- This cover runs from the hand to the tip of the thumb in a powered training glove. The thumb's bending drive stands on it.
- Datum: the middle of the first drive support, x toward the tip, y across.
- There are four supports in all, 15 mm wide, at 15 mm pitch. The drive's end anchor stands between x = 55 and 75 mm.
- The thumb's tip needs cover to x = 81 mm. The thumb is about 20 mm wide.
- A pocket under the thumb closes the tube. It is 20 mm wide inside and its seam is 57 mm long.
- Measured on the cloth as cut flat, the rear edge meets the hand's cloth along (−3.2, −14.7), (−12, −4.5), (−16.2, −1.5), (−11.8, 4.5), (−7.6, 11), (−8.3, 16).
- Closing puts 7.5 N of tension along the part while the thumb bends by 105 degrees.
- One a glove, 20,000 a year.

A bending thumb needs a back that stretches, so this is 2 mm neoprene faced with four-way stretch jersey. It is one piece, cut flat on a steel-rule die, and sewing gives it its shape.

The pattern has a flat crown 9 mm wide. Under the edges of the 15 mm supports the cloth falls away by 0.6 mm, which its softness takes up. Its sides roll down by 90 degrees at 5.5 mm inside radius, which makes the cover 20 mm wide inside, equal to the pocket. The side seam slopes by 12 degrees and runs out at the tip, so the sides are deepest toward the hand, where the thumb is thickest.

Along the drive the flat cloth is at least about 28 mm wide. There 7.5 N gives 0.13 MPa and, at the cloth's 0.4 MPa, 33% of stretch. The jersey goes taut at 45%.

The tip lies 81.5 mm past the first support. The heel is cut to the six given points, so it meets the hand's cloth without a trimmed overlap.

The part in CadQuery (millimetres):

```python
"""Thumb back."""

import math
import cadquery as cq

CLOTH = 2
THUMB_CROWN = (4.5, 5.5, 12, 61)
TIP_R, CHEEK_R = 2.5, 22  # where a trough's seam leaves its tip
THUMB_HEEL = [(-3.2, -14.7), (-12, -4.5), (-16.2, -1.5), (-11.8, 4.5), (-7.6, 11), (-8.3, 16)]  # on the flat cloth, from the middle of the first drive support: where the thumb's back meets the hand's cloth
THUMB_LONG = 81.5
FAR = 300


def allowance(radius):
    return math.pi / 2 * (radius + CLOTH / 2)


def outline(flat, radius, slope, long, heel):
    """The pattern of a trough, its tip at the origin. Its far end has the corners given."""
    middle, rise = radius + CLOTH / 2, math.tan(math.radians(slope))
    cheek = -radius / 3 / rise
    seam = [(0, flat + middle / 4), (cheek, flat + 0.95 * middle), (-long, flat + math.pi / 2 * middle + long * rise - radius)]
    corners = seam + heel + [(x, -y) for x, y in seam[::-1]]
    face = cq.Face.makeFromWires(cq.Wire.makePolygon([cq.Vector(x, y, 0) for x, y in corners], close=True))
    for (x, y), r in zip(seam, (TIP_R, CHEEK_R)):
        ends = [v for v in face.Vertices() if abs(v.X - x) < 1e-4 and abs(abs(v.Y) - y) < 1e-4]
        face = face.fillet2D(r, ends)
    return face


def sheet(pattern):
    return cq.Workplane("XY").add(pattern.outerWire()).toPending().extrude(-CLOTH)


def roll_zone(pattern, start, radius, steps=8):
    """The curved cloth of one bend: a sector of a tube, trimmed to the pattern's edges."""
    width, outer = allowance(radius), radius + CLOTH
    marks = [v.Y for v in pattern.Vertices()]
    marks += [arc.positionAt(k / 4).y for arc in pattern.Edges() if arc.geomType() == "CIRCLE" for k in (1, 2, 3)]
    corners = [round((y - start) / width, 3) for y in marks if start + 0.05 < y < start + width - 0.05]
    shares = sorted({0, 1, *corners, *(k / steps for k in range(steps) if all(abs(k / steps - c) > 0.02 for c in corners))})
    sections = []
    for share in shares:
        y = start + width * share
        across = cq.Edge.makeLine(cq.Vector(-FAR, y, 0), cq.Vector(FAR, y, 0)).intersect(pattern)
        ends = [v.X for v in across.Vertices()]
        low, high = min(ends), max(ends)
        frame = [(low, 1), (high, 1), (high, -CLOTH - 1), (low, -CLOTH - 1)]
        section = cq.Wire.makePolygon([cq.Vector(x, start, z) for x, z in frame], close=True)
        sections.append(section.rotate(cq.Vector(0, start, -outer), cq.Vector(1, start, -outer), -90 * share))
    sector = (
        cq.Workplane("XZ", origin=(0, start, 0))
        .moveTo(0, -CLOTH / 2)
        .rect(2 * FAR, CLOTH)
        .revolve(90, (0, -outer, 0), (-1, -outer, 0))
    )
    return sector.intersect(cq.Workplane(obj=cq.Solid.makeLoft(sections, True)))


def rolled_side(pattern, start, radius):
    """The cloth beyond the line y = start, bent down by 90 degrees."""
    width, outer = allowance(radius), radius + CLOTH
    beyond = cq.Workplane("XY").box(2 * FAR, FAR, 10, centered=(True, False, True)).translate((0, start + width, 0))
    panel = (
        sheet(pattern)
        .intersect(beyond)
        .translate((0, -width, 0))
        .rotate((0, start, -outer), (1, start, -outer), -90)
    )
    return roll_zone(pattern, start, radius).union(panel)


flat, radius = THUMB_CROWN[:2]
thumb_back = outline(*THUMB_CROWN, heel=[(x - THUMB_LONG, y) for x, y in THUMB_HEEL[::-1]])
turned = thumb_back.rotate(cq.Vector(0, 0, 0), cq.Vector(0, 0, 1), 180)

# The pattern as it lies in the glove, its face at z = 0.
result = (
    sheet(thumb_back)
    .intersect(cq.Workplane("XY").box(2 * FAR, 2 * flat, 10))
    .union(rolled_side(thumb_back, flat, radius))
    .union(rolled_side(turned, flat, radius).rotate((0, 0, 0), (0, 0, 1), 180))
)
```
